- Inside a plastic boat hull, takes the bolts of an underwater thruster and carries that motor's speed controller.
- Datum: midway between the two fore bolts; x to port, y aft.
- Four M5 bolts from below at (±28, 0) and (±28, 143), each pulling 2 kN through a stainless steel sleeve of 8 mm outside diameter, 5.3 mm bore and 3.5 mm length. No water may pass their threads.
- Lies on 0.5 mm foam tape on a flat roof 71 wide, of 2.5 mm plastic, centred on x = 0. A frame edge at x = -78 supports whatever reaches inboard.
- Controller: 52 x 86 mm, 190 g, held by M4 screws at (-30, -21) and (-130, -21). It gives off perhaps 12 W at cruising power, which must reach the bolts and the wet roof.
- The thruster pushes with 120 N, 50 mm below; grounding adds 400 N upward.
- The other side of the boat needs the mirrored layout.
- 300 a year.

The plate must spread bolt load and conduct heat, so it is 5 mm 6061 aluminium, laser cut. A flat blank needs no tooling, and turned over it serves the other side.

Over the roof it is 70 mm wide, which just uses the flat. Between the bolt pairs it narrows to 35 mm, where little load passes. The bolt holes are 6.4 mm, for closed clinch nuts, so that no thread leads water in. The pressed seam round a nut is no sure seal, so the bolts go in with marine sealant on the shank and under the head. Under a sleeve, 2,000 N on 18 mm² gives 110 MPa, under half of yield.

An arm 32 mm wide reaches inboard under the controller and has two 4 mm holes for its threads. From the controller's middle to the nearest bolt is 56 mm, so the arm costs 0.056 / (167 x 0.00016) = 2.1 K per watt, or about 25 K at 12 W. Each stainless sleeve then costs 0.0035 / (16 x 0.000028) = 7.8 K per watt: 23 K more if all four share the heat evenly, 47 K if the fore pair takes it all. The plastic roof passes some heat too, so the controller's foot may stand roughly 45 to 70 K above the water even at cruising power. Measure that against the controller's limit before the batch is cut. Long runs at full power need a test as well.

The part in build123d (millimetres):

```python
"""Thruster backing. Takes the thruster's four bolts inside the hull; its arm carries the speed controller and leads its heat to those bolts and the wet roof. Turned over to starboard. The origin here lies 40 mm aft of the midpoint between the fore bolts."""

from build123d import *

BLIND_NUTS = {4: (5.4, 7.9, 5.2), 5: (6.4, 8.7, 6)}  # closed self-clinching nuts, so that no thread leads water in: hole, flange, barrel
THRUSTER_BACKING_THICK, THRUSTER_BACKING_ARM, BACKING_R = 5, 32, 6
THRUSTER_X, THRUSTER_Y = 140, 1595
MOUNT_WIDTH = 70
MOUNT_BOLTS = ((28, -40), (28, 103))
ESC_X = 60
ESC_Y = 1534
ESC_SCREW_PITCH = 100
CASE_EAR = 7
SIDES = (1, -1)  # port, starboard


def both_sides(points, about=(0, 0)):
    return [(about[0] + side * x, about[1] + y) for x, y in points for side in SIDES]


ESC_SCREWS = [(ESC_X - THRUSTER_X + side * ESC_SCREW_PITCH / 2, ESC_Y - THRUSTER_Y) for side in SIDES]  # on the port backing


def thruster_backing_outline():
    (_, fore), (_, aft) = MOUNT_BOLTS
    tip, middle = ESC_SCREWS[1]
    with BuildSketch() as outline:
        with Locations((0, (fore + aft) / 2)):
            RectangleRounded(MOUNT_WIDTH, aft - fore + 16, BACKING_R)
        with Locations(*[(side * MOUNT_WIDTH / 2, (fore + aft) / 2) for side in SIDES]):
            RectangleRounded(MOUNT_WIDTH / 2, aft - fore - 20, 8, mode=Mode.SUBTRACT)
        with Locations((tip / 2, middle)):
            RectangleRounded(2 * CASE_EAR - tip, THRUSTER_BACKING_ARM, BACKING_R)
    return outline.sketch


with BuildPart() as backing:
    extrude(thruster_backing_outline(), THRUSTER_BACKING_THICK, dir=(0, 0, 1))
    with Locations(*both_sides(MOUNT_BOLTS)):
        Hole(BLIND_NUTS[5][0] / 2)
    with Locations(*ESC_SCREWS):
        Hole(4 / 2)

result = backing.part
```
